- Quantity: 120 a year, two per robot.
- Job: outer long wall of a transport robot's chassis. It carries the outer ends of two rocker pivots and the side covers.
- Datum: floor under the robot's centre; x lengthwise, z up. Outer face at y 288.
- Pivot pins: 20 mm, at x ±240, z 80, up to 4.5 kN each. A keeper under each takes M5 screws 30 mm to either side, at z 64.
- Drive wheel: 160 mm, axle at x 0, z 80; it crosses the wall's plane and rises 10 mm.
- Caster pads cross the plane from x ±345 outward, top at z 131, and rise up to 10 mm.
- Room: x -465 to 420 (a scanner fills the last corner), top at z 328.
- Tabs to accept, 40 mm long: cross walls at x ±152.5, z 235; floors at x ±250, z 129 and x ±380, z 162; a 10 mm bridge at x 0, z 240.
- M5 cover screws: x ±212, ±306, ±400 at z 195; x ±130, ±390 at z 317. Button brackets: x -361, -265, 218 and 382 at z 256.

The lower edge decides this wall. The pivots lie at z 80, but a wheel and two casters cross the same plane beside them. So the plate reaches down to z 50 only at two lugs, 90 mm wide at the foot. Between them an arch rises to z 180, 10 mm above the wheel at the top of its travel. Over the casters the edge stands at z 150, 9 mm above a raised pad.

It is flat 5 mm S235, laser cut, with slots that locate the neighbours for welding. A pin load of 4.5 kN on 20 x 5 mm is 45 MPa. Pivots are reamed after welding, in line with the inner wall, and the M5 threads are cut then too; 5 mm gives them six turns.

A 136 x 78 mm window lets the buttons' leads in and gives access to the unit behind it. Two small holes pass further cables.

The part in build123d (millimetres):

```python
"""Side wall."""

import math
from build123d import *

deck_top = 328
skirt_screw_z = 195
skirt_screw_x = (212, 306, 400)
cover_screw_z = 317
cover_screw_x = (130, 390)
button_z = 256
stop_x = -313
stop_bracket = (31, 40, 48)
control_x = 300
control_bracket = (64, 58, 82)
strip_port = (-440, 312)
core_x, core_y, wall = 470, 288, 5
niche_x = 420
bay_x = 150
bay_t = 4
wall_z = 131
step_z = 164
arch_x = 145
arch_z = 180
tab_w, tab_play = 40, 0.2
bay_tab_x = (250, 380)
high_tab_z = 235
lug_half, lug_z, caster_arch = 45, 50, (333, 150)  # the side wall reaches down to each pivot, and rises over each caster
side_window = (232, 368, 222, 300)
wheel_d = 160
axle_z = wheel_d / 2
pivot_x = 240
eye_r = 18
pin_d = 20
pin_slot = (6, 4)
keeper_h = 20
keeper_pitch = 60
link_z = 148
link_l = 50
nose_top = link_z + link_l + eye_r
buffer_t = 5
buffer_gap = 9
bridge_t = 10
bridge_z = nose_top + wall + buffer_t + buffer_gap
strip_port_d = 10
stop_port_d = 16
CUT = Mode.SUBTRACT
STANDING = (Align.CENTER, Align.CENTER, Align.MIN)


def along(y):
    """Sketch plane (x, z) at y; it extrudes toward -Y."""
    return Plane.XZ.offset(-y)


def both(values):
    return [s * v for v in values for s in (-1, 1)]


def outline(points, r=0):
    """A sketch through the corners (u, v) or (u, v, radius)."""
    corners = []
    for before, here, after in zip(points[-1:] + points[:-1], points, points[1:] + points[:1]):
        p, radius = Vector(*here[:2]), here[2] if len(here) > 2 else r
        a, b = (Vector(*before[:2]) - p).normalized(), (Vector(*after[:2]) - p).normalized()
        half = math.acos(max(-1, min(1, a.dot(b)))) / 2
        reach = radius / math.tan(half)
        corners.append((p + a * reach, p + (a + b).normalized() * (radius / math.sin(half) - radius) if radius else None, p + b * reach))
    with BuildSketch() as shape:
        with BuildLine():
            for (start, middle, end), following in zip(corners, corners[1:] + corners[:1]):
                if middle is not None:
                    ThreePointArc(start, middle, end)
                if (following[0] - end).length > 1e-6:
                    Line(end, following[0])
        make_face()
    return shape.sketch


def window(u0, u1, v0, v1, r=0):
    return outline([(u0, v0), (u1, v0), (u1, v1), (u0, v1)], r)


def pad(sketch, plane, depth, mode=Mode.ADD):
    extrude(plane * sketch, amount=depth, dir=plane.z_dir, mode=mode)


def rounds(d, spots, plane, depth, mode=Mode.ADD):
    """Round bosses from the plane; a negative depth goes behind it."""
    with Locations(*[plane.offset(min(depth, 0)) * Pos(*spot) for spot in spots]):
        Cylinder(d / 2, abs(depth), align=STANDING, mode=mode)


def holes(d, spots, plane, depth):
    rounds(d, spots, plane, depth, CUT)


def slots(spots, u, v, plane, depth):
    """Slots for tabs of u by v, with their play."""
    for a, b in spots:
        pad(window(a - u / 2 - tab_play, a + u / 2 + tab_play, b - v / 2 - tab_play, b + v / 2 + tab_play), plane, depth, CUT)


cover_holes_x = both(cover_screw_x)
skirt_holes_x = both(skirt_screw_x)
bay_tabs = [(bay_tab_x[0], wall_z - bay_t / 2), (bay_tab_x[1], step_z - bay_t / 2)]
pivots = [(x, axle_z) for x in both([pivot_x])]
keeper_z = axle_z - pin_d / 2 + pin_slot[1] - keeper_h / 2
keeper_holes = [(x + u, keeper_z) for x, _ in pivots for u in both([keeper_pitch / 2])]

face, low, (rise_x, rise_z) = along(core_y), wall_z - bay_t, caster_arch
half = [(arch_x, arch_z, 10), (arch_x, low, 10), (pivot_x - lug_half, lug_z, 10), (pivot_x + lug_half, lug_z, 10), (rise_x, low, 10), (rise_x, rise_z, 10)]
with BuildPart() as part:
    pad(outline([(-x, z, r) for x, z, r in half[::-1]] + half + [(niche_x, rise_z), (niche_x, deck_top), (wall - core_x, deck_top), (wall - core_x, rise_z)]), face, wall)
    slots([(x, high_tab_z) for x in both([bay_x + wall / 2])], wall, tab_w, face, wall)
    slots([(s * x, z) for s in (-1, 1) for x, z in bay_tabs], tab_w, bay_t, face, wall)
    slots([(0, bridge_z + bridge_t / 2)], tab_w, bridge_t, face, wall)
    holes(pin_d, pivots, face, wall)  # H7
    holes(5, keeper_holes, face, wall)
    holes(5, [(x, skirt_screw_z) for x in skirt_holes_x], face, wall)
    holes(5, [(x, cover_screw_z) for x in cover_holes_x], face, wall)
    holes(5, [(stop_x + x, button_z) for x in both([stop_bracket[2]])] + [(control_x + x, button_z) for x in both([control_bracket[2]])], face, wall)
    holes(stop_port_d, [(stop_x, button_z)], face, wall)  # cable way
    holes(strip_port_d, [strip_port], face, wall)  # cable way
    pad(window(*side_window, 8), face, wall, CUT)  # for the buttons' leads, and to take out the unit behind

result = part.part
```
